- Sloping front lid of a 914 mm wide blast cabinet. It holds the window and seals in dust; 2,000 a year.
- Datum: hinge pin axis, at mid-width.
- Hinge leaf, to be welded on: 25 mm wide, pointing forward, top face 1.6 mm below the pin.
- Sealing face: starts 18.6 mm in front of the pin and 2.8 mm below it, then falls at 40° for 387 mm to the front wall, 315 mm in front of the pin. Foam 25 mm wide is squeezed on it to 8.2 mm and pushes back with 185 N in all.
- Catch: a hook 14.6 mm wide at mid-width, its seat 260 mm below the pin. Its 3.5 mm barb hangs 1.2 to 2.4 mm off the front wall.
- Window: view 530 × 195 mm, under a 610 × 254 mm frame on welded studs.
- Two stays attach 422 mm from mid-width.
- Lifted by hand with less than 50 N; grit strikes the inside.

To keep it light, the lid is a shallow pan of 1.2 mm DC01, laser-cut, folded and powder-coated after welding. The sloping face is 920 × 377 mm, with the 530 × 195 mm view cut in its middle and room round it for the frame.

The rear edge folds by 40° into a level 27 mm strip, which lies on the hinge leaf for welding. The front edge folds by 50° into an upright 23 mm lip, 3 mm off the front wall, so the barb has room behind it. A 17 × 8 mm slot in the lip takes the hook; its lower edge is the hook's seat.

The side rims are 33 mm deep. They hang 1.8 mm outside the cabinet's walls, cover the foam's edge and stiffen the pan from front to rear.

The single catch pulls at mid-width while the foam pushes all round, so the front corners lift a little and seal less tightly. That needs testing.

The model, in CadQuery:

```python
"""Lid. The origin is the middle of the sloping face's outer side, not the hinge pin: y points up the slope and
z square to it, into the cabinet. The pin's axis lies at y = 212, z = 19.2."""

from math import cos, radians, sin, tan
import cadquery as cq

T = 1.2
WIDTH = 914
DEPTH = 610
HEIGHT = 1424
LEAF_T = 1.2
KNUCKLE = 5.6
LID_HINGE_Y = 10
SLOPE = radians(40)
LID_W, LID_EDGE_Z, LID_GAP, LID_LIP, LID_RIM = WIDTH + 6, 1184, 3, 23, 33
LID_EDGE_Y, LID_TOP_Z = -DEPTH / 2 - LID_GAP - T, HEIGHT + LEAF_T + T
LID_L = (LID_TOP_Z - LID_EDGE_Z) / sin(SLOPE)
LID_STRIP = LID_HINGE_Y - KNUCKLE / 2 - 0.5 - LID_EDGE_Y - LID_L * cos(SLOPE)
VIEW_W = 530
VIEW_L = 195
HASP_Z = 1140
HASP_CATCH = 27
HASP_SLOT = (17, 8)


def bent_sheet(plane, axis, length, base, low, high):
    """Sheet with a flange bent up at both ends of its base, extruded along the axis. low and high give
    (bend angle, height) of the flanges, measured from the mould lines."""

    def end(bend, height):
        tip = (base / 2 + height * cos(bend), height * sin(bend))
        return [
            (base / 2, 0),
            tip,
            (tip[0] - T * sin(bend), tip[1] + T * cos(bend)),
            (base / 2 - T * tan(bend / 2), T),
        ]

    profile = end(*high) + [(-u, z) for u, z in end(*low)[::-1]]
    sheet = plane.polyline(profile).close().extrude(length)
    sheet = sheet.edges(f"|{axis} and <Z").fillet(2 * T)
    return sheet.edges(f"|{axis}").filter(lambda e: abs(e.Center().z - T) < 1e-4).fillet(T)


def rim_end(reach, bend):
    """Where the lid's rim runs on beside a flange of that reach and bend: (along the slope, below it)."""
    y, z = LID_L / 2 + reach * cos(bend), reach * sin(bend)
    return [(LID_L / 2 + 2 * T / tan(bend), 2 * T), (y, z), (y - (LID_RIM - z) * tan(bend), LID_RIM)]


lip = radians(90) - SLOPE

# Front lip and hinge strip
lid = bent_sheet(
    cq.Workplane("YZ", origin=(-LID_W / 2 + 2 * T, 0, 0)),
    "X", LID_W - 4 * T, LID_L, (lip, LID_LIP), (SLOPE, LID_STRIP),
)

# Side flanges, between the bends of the front and back
front = -LID_L / 2 + 2 * T * tan(lip / 2)
back = LID_L / 2 - 2 * T * tan(SLOPE / 2)
side = (radians(90), LID_LIP)
lid = lid.union(
    bent_sheet(cq.Workplane("XZ", origin=(0, back, 0)), "Y", back - front, LID_W, side, side)
)

# Rim
rim = rim_end(LID_STRIP, SLOPE) + [(-y, z) for y, z in rim_end(LID_LIP, lip)[::-1]]
for x in (-LID_W / 2, LID_W / 2 - T):
    lid = lid.union(cq.Workplane("YZ", origin=(x, 0, 0)).polyline(rim).close().extrude(T))

# Window
lid = lid.cut(cq.Workplane("XY").rect(VIEW_W, VIEW_L).extrude(T))

# Hasp slot in the front lip
lip_face = cq.Plane(origin=(0, -LID_L / 2, 0), xDir=(1, 0, 0), normal=(0, -sin(lip), -cos(lip)))
slot_y = LID_EDGE_Z - HASP_Z - HASP_CATCH - HASP_SLOT[1] / 2
lid = lid.cut(
    cq.Workplane(lip_face).center(0, slot_y).workplane(offset=-T / 2).box(*HASP_SLOT, 2 * T)
)

result = lid
```
